A hose reel's station has a welded frame of 38.1 mm square tube. This upright stands in its rear wall, between the floor rail and the top rail, and carries one end of the beam under the reel. Heights are from the floor rail's top.

- Top rail's underside at 1273.8 mm.
- The reel beam, 38.1 mm square, meets the inner face between 542 and 580 mm. It spans 1,023.8 mm to the front wall's upright, is welded at both ends and carries the reel near its middle.
- Through that beam it takes up to 3.5 kN downward: weight, tether pull and the reel drive's reaction.
- A sheet panel lies flat on the outer face, flush over both rails. It needs M6 fixings at 344.4, 626.9, 909.4 and 1191.9 mm, put in from outside; the back can't be reached.
- Outdoors, under a roof.
- 40 a year.

The outer face must lie flush with 38.1 mm rails, so I use the same square tube, 3.175 mm thick, in S235. It is sawn to 1273.8 mm and fits between the rails with square ends, ready for welding.

The tube is strong enough. The section has about 435 mm2, so 3.5 kN gives 8 MPa. The beam is welded to one face, 19 mm off the middle. That adds 67 N m. The welded joint also bends the upright as the beam sags: with rigidly held ends and the load at mid-span, by 3.5 kN x 1,024 mm / 4, about 900 N m. The upright's lengths below and above the beam share these 970 N m. The lower one is shorter and stiffer, so I allow it two thirds: 650 N m on a section modulus of about 4,600 mm3, some 140 MPa. With the 8 MPa that makes about 150 MPa, against a yield strength of 235 MPa.

A 3 mm wall is thin for an M6 thread that is undone at every service, and no nut can be held inside the tube. So I drill four 9 mm holes for blind rivet nuts, through the outer wall only. The other three walls stay whole. It is painted with the frame after welding.

The part in FreeCAD (millimetres):

```python
"""Rear mullion."""

import FreeCAD as App
import Part
from FreeCAD import Vector

TUBE = 38.1
TUBE_WALL = 3.175
HEIGHT = 1560
PANEL_Z = 210
FLOOR_TOP = PANEL_Z + TUBE
POST_SCREWS = [310 + k * 282.5 for k in range(5)]
RIVET_HOLE = 9

TALL_L = HEIGHT - TUBE - FLOOR_TOP
length = TALL_L
left = [z - FLOOR_TOP for z in POST_SCREWS[1:]]
size = TUBE
bore = size - 2 * TUBE_WALL

tube = Part.makeBox(size, size, length, Vector(-size / 2, -size / 2, 0))
corners = [e for e in tube.Edges if e.BoundBox.ZLength > length / 2]
tube = tube.makeFillet(TUBE_WALL, corners)
tube = tube.cut(Part.makeBox(bore, bore, length, Vector(-bore / 2, -bore / 2, 0)))

seats = [Part.makeCylinder(RIVET_HOLE / 2, size, Vector(0, 0, z), Vector(-1, 0, 0)) for z in left]
tube = tube.cut(seats)

result = tube
Part.show(result)
```
